In a hammer mill, ground spice leaves the chamber sideways through an exchangeable sieve. This is the coarse one, for powder up to 2 mm. Heights are from the chamber's floor, radii from the rotor's axis.

- Hammers sweep to radius 75 mm and throw pieces outward at about 22 m/s.
- A backing frame, 66° long and 82.8 mm high, is welded behind the sieve. Its inner face is at radius 79.62. Its window spans 47° and heights 5 to 67 mm.
- Sieve and frame drop from above into a pocket 66.6° long in the chamber's liner. Lips at the pocket's ends cover radii 77 to 78.56 and leave 60° open between them.
- A lifting ledge is welded inside the top edge.
- The sieve is brushed out by hand, touches food and must not rust.
- 1,500 a year.

Holes of 2 mm set the fineness, and the frame behind gives the strength, so the screen itself can be thin. It is 0.76 mm sheet in 304, perforated and cut flat by laser, then rolled to the frame's radius. Each hole is shorter than it is wide, which gives powder little depth to pack in.

There are 281 holes in staggered rows, 3.6 mm apart both ways. Together they open 281 × 3.14 = 880 mm². The perforated field is 59.6 mm high and about as wide, so every hole lies inside the frame's window.

The screen is as long and as high as its frame: 66° by 82.8 mm. Each end reaches 3° behind a lip of the liner, about 4 mm, with 0.3 mm of radial play, so it slides in without tools. Its inner face, at radius 78.86, is 3.9 mm clear of the hammers. What they throw presses the sheet onto its frame.

The model, in CadQuery:

```python
"""Screen."""

import math
import cadquery as cq

FOOT_H = 15
BASE_H = 47
STEP_H = 5
JACKET_H = 231.5
JACKET_Z = FOOT_H + BASE_H + STEP_H
JACKET_END_PLAY = 0.5  # under the chamber, which seats on the motor alone
BOWL_Z = JACKET_Z + JACKET_H + JACKET_END_PLAY
BOWL_H = 89
BOWL_BORE = 164
FLOOR_T = 6
FLOOR_Z = BOWL_Z + FLOOR_T
OUTLET_H = 64
OUTLET_Z = 341
LINER_D = BOWL_BORE - 0.2
LINER_H = BOWL_H - FLOOR_T - 0.2
SCREEN_HOLE, SCREEN_PITCH = 2, 3.6  # the coarse screen of the set
SCREEN_ARC = 66
SCREEN_T = 0.76
SCREEN_FRAME_T = 2.28
SCREEN_R = LINER_D / 2 - SCREEN_FRAME_T
SCREEN_ROWS = int(OUTLET_H / 2 / SCREEN_PITCH)  # rows and columns on each side of the middle


def level(z, az=0):
    """Upright at a height, with x along a bearing."""
    return cq.Location((0, 0, z), (0, 0, 1), az)


step = math.degrees(SCREEN_PITCH / SCREEN_R)
pin = (
    cq.Workplane("YZ", origin=(SCREEN_R, 0, 0))
    .circle(SCREEN_HOLE / 2)
    .extrude(-2 * SCREEN_T)
    .val()
)
holes = [pin.moved(level(OUTLET_Z - FLOOR_Z + row * SCREEN_PITCH, (k + row % 2 / 2) * step))
         for row in range(-SCREEN_ROWS, SCREEN_ROWS + 1) for k in range(-SCREEN_ROWS, SCREEN_ROWS + 1 - row % 2)]  # staggered
screen = (
    cq.Workplane("XZ")
    .moveTo(SCREEN_R - SCREEN_T, 0)
    .rect(SCREEN_T, LINER_H, centered=False)
    .revolve(SCREEN_ARC, (0, 0), (0, 1))
    .rotate((0, 0, 0), (0, 0, 1), -SCREEN_ARC / 2)
    .cut(cq.Compound.makeCompound(holes))
)

result = screen
```
